Each side of a 600 kg warehouse robot has a swinging beam that carries a drive wheel and a castor; this part is the beam's bearing housing. The beam is mild steel plate 15.9 mm thick, with a hole that can be bored to suit. The hinge pin is 25 mm across and runs in two bought flanged bronze bushes, 30 mm outside and 22 long, whose 2 mm flanges are 38 across. Fixed blocks stand 24.2 mm to each side of the beam's middle plane, and the base lies 24 mm under the pin's axis. The joint swings 2° each way under 4.5 kN and a tilting moment of 160 Nm. We need 2,000 a year.

The tilting moment sets the length. Spread in a straight line over the bushes' 48 mm, it gives 6 × 160,000/(25 × 48²) = 17 MPa at the ends, and the 4.5 kN adds 4 MPa. A bearing only as long as the plate is thick would see about 150 MPa from the moment alone.

So the hub is a turned sleeve, 44 mm long. With two 2 mm flanges it fills 48 of the 48.4 mm between the blocks and leaves 0.4 mm of end play.

It is mild steel S235, which welds readily to the beam. An outside diameter of 40 mm leaves a 5 mm wall round the 30 mm bore, gives the flanges a full seat and clears the base by 4 mm. The bore is finished after welding, since the weld pulls it, and has 0.5 mm lead-ins for pressing in the bushes.

CAD program (CadQuery, mm):

```python
"""Bogie hub. The pin's axis is z; one end is on z = 0, and the beam's middle plane is at z = 22."""

import cadquery as cq

BOGIE_HUB_D = 40
BOGIE_HUB_L = 44
BOGIE_BUSH_D = 30

d, bore, length = BOGIE_HUB_D, BOGIE_BUSH_D, BOGIE_HUB_L

result = (
    cq.Workplane("XY")
    .circle(d / 2)
    .circle(bore / 2)
    .extrude(length)
    .faces(">Z")
    .edges(cq.selectors.RadiusNthSelector(1))
    .chamfer(1)
    .edges("%CIRCLE")
    .edges(cq.selectors.RadiusNthSelector(0))
    .chamfer(0.5)
)
```
